- Floor under a robot's lower cargo tub; two door drives hang below. 800 a year.
- Datum: tub's underside, midway between the wheels; y forward.
- Posts: inner faces at x ±193 (screw at y 135) and front faces at y −211 (screws at x ±132). M5, 13 below.
- Tub screws, M4: (±150, −125), (±150, 170), (0, −138), (0, 182).
- Door shafts' 10 mm bushes at (±164, 236), each with M3 screws 12 either side, on a line turned 25° so that the outboard one lies further back.
- Pinions' 8 mm bushes at (±152.4, 224.4). Gearmotor screws, M3, from there: 9 outboard, 9 back; 24 inboard, 9 either way.
- Bolt sleeves, 10 mm, at (±55, 243), with M3 screws 18 either side. Sensors, 6 mm, at (±24, 236).
- Front shell's inner face: radius 997, y 264 in the middle.
- Cables pass near (±80, −193).
- Cargo 10 kg.

This deck is mostly a hole pattern that must be true, because shafts, gears and bolts all take their places from it. I laser-cut 2 mm 5052 sheet and fold three edges. The bush holes are reamed and the clinch holes drilled in a jig.

The side and rear edges turn down 21 mm. They stiffen the sheet and lie flat against the posts, where clinch nuts take the M5 screws. If half the cargo, 50 N, hangs at the middle of the rear flange over 264 mm, the flange alone sees about 22 MPa.

The front edge stays flat, as the door drives need the space below. It follows an arc of radius 992, 5 mm inside the shell. Clinch fasteners serve the tub, locks and motors, since 2 mm of aluminium is too thin for good threads. Two 20 mm ports pass the cables.

CAD program (CadQuery, mm):

```python
"""Lower deck."""

import math
import cadquery as cq

FRONT = 267
FRONT_R = 1000
CAP_X = 132
POST = (30, 15)
FRONT_POST, REAR_POST = (200.5, 135), (CAP_X, -218.5)
CABLE_PORT = (80, -193)
PORT_D = 20
DECK_T = 2
DECK_FLANGE = 21
DECK_SCREW_DROP = 13
DECK_HALF, DECK_REAR = FRONT_POST[0] - POST[1] / 2, REAR_POST[1] + POST[1] / 2
LINER_SCREWS = [(s * 150, y) for s in (1, -1) for y in (-125, 170)]
RAIL_PEGS = [(0, -138), (0, 182)]
HINGE = (164, 236)
LEAF_SENSOR = (24, 236)
SENSOR_D = 6
BUSH_HOLE, PINION_BUSH_HOLE = 10, 8
KEEPER_SCREW = 12
KEEPER_TURN = -25
MODULE = 0.8
GEAR_TEETH = 24
PINION_TEETH = 17
MOTOR_HOLES = [(9, -9), (-24, 9), (-24, -9)]
BOLT_AT = (55, 243)
LOCK_SCREW = 18
GUARD_D = 10
CLINCH = {3: (4.2, 6.3, 1.5), 4: (5.4, 7.9, 2), 5: (6.4, 8.7, 2)}  # hole, body, height
BOTH = (1, -1)


def sin(degrees):
    return math.sin(math.radians(degrees))


def cos(degrees):
    return math.cos(math.radians(degrees))


def pair(x, y):
    return [(x, y), (-x, y)]


MESH = MODULE * (GEAR_TEETH + PINION_TEETH) / 2
PINION_AT = (HINGE[0] - MESH * cos(45), HINGE[1] - MESH * sin(45))
MOTOR_POSTS = [p for x, y in MOTOR_HOLES for p in pair(PINION_AT[0] + x, PINION_AT[1] + y)]
LOCK_SCREWS = [(s * BOLT_AT[0] + e * LOCK_SCREW, BOLT_AT[1]) for s in BOTH for e in BOTH]
KEEPER_SCREWS = [p for e in BOTH for p in pair(HINGE[0] + e * KEEPER_SCREW * cos(KEEPER_TURN), HINGE[1] + e * KEEPER_SCREW * sin(KEEPER_TURN))]


def folded(edge, way, half, t=DECK_T):
    """A flange of sheet that is bent at a radius of one thickness, half its length to each side of the edge's middle."""
    plane = cq.Plane(origin=(*edge, 0), xDir=(*way, 0), normal=(way[1], -way[0], 0))
    outer, inner = 2 * t * (cos(45) - 1), t * (cos(45) - 2)
    return (
        cq.Workplane(plane)
        .moveTo(0, -DECK_FLANGE)
        .lineTo(0, -2 * t)
        .threePointArc((outer, outer), (-2 * t, 0))
        .lineTo(-3 * t, 0)
        .lineTo(-3 * t, -t)
        .lineTo(-2 * t, -t)
        .threePointArc((inner, inner), (-t, -2 * t))
        .lineTo(-t, -DECK_FLANGE)
        .close()
        .extrude(half, both=True)
    )


DECK_SIDE_Y, DECK_REAR_X = (-150, 200), REAR_POST[0] + POST[0] / 2

side, rear, reach = DECK_HALF - 2 * DECK_T, DECK_REAR + 2 * DECK_T, FRONT_R - 8
nose = [(x, FRONT - FRONT_R + math.sqrt(reach ** 2 - x ** 2)) for x in (174, 0)]
right = [
    (DECK_REAR_X, rear),
    (DECK_REAR_X, rear + 6),
    (side - 4, DECK_SIDE_Y[0]),
    (side, DECK_SIDE_Y[0]),
    (side, DECK_SIDE_Y[1] + 24),
    nose[0],
]

deck = (
    cq.Workplane("XY")
    .polyline([(-x, y) for x, y in right[::-1]] + right)
    .threePointArc(nose[1], (-nose[0][0], nose[0][1]))
    .close()
    .extrude(-DECK_T)
)
for points, d in (
    (pair(*CABLE_PORT), PORT_D),
    (pair(*HINGE), BUSH_HOLE),
    (LINER_SCREWS + RAIL_PEGS, CLINCH[4][0]),
    (MOTOR_POSTS + LOCK_SCREWS + KEEPER_SCREWS, CLINCH[3][0]),
    (pair(*PINION_AT), PINION_BUSH_HOLE),
    (pair(*BOLT_AT), GUARD_D),
    (pair(*LEAF_SENSOR), SENSOR_D + 0.4),
):
    holes = cq.Workplane("XY", origin=(0, 0, -2 * DECK_T)).pushPoints(points).circle(d / 2).extrude(3 * DECK_T)
    deck = deck.cut(holes)

side_mid, side_half = sum(DECK_SIDE_Y) / 2, (DECK_SIDE_Y[1] - DECK_SIDE_Y[0]) / 2
for edge, way, half in (
    ((DECK_HALF, side_mid), (1, 0), side_half),
    ((-DECK_HALF, side_mid), (-1, 0), side_half),
    ((0, DECK_REAR), (0, -1), DECK_REAR_X),
):
    deck = deck.union(folded(edge, way, half))

# screws into the front and the rear posts
front_screws = (
    cq.Workplane("YZ")
    .center(FRONT_POST[1], -DECK_SCREW_DROP)
    .circle(CLINCH[5][0] / 2)
    .extrude(DECK_HALF + 3, both=True)
)
rear_screws = (
    cq.Workplane("XZ", origin=(0, DECK_REAR, 0))
    .pushPoints(pair(REAR_POST[0], -DECK_SCREW_DROP))
    .circle(CLINCH[5][0] / 2)
    .extrude(3, both=True)
)

result = deck.cut(front_screws).cut(rear_screws)
```
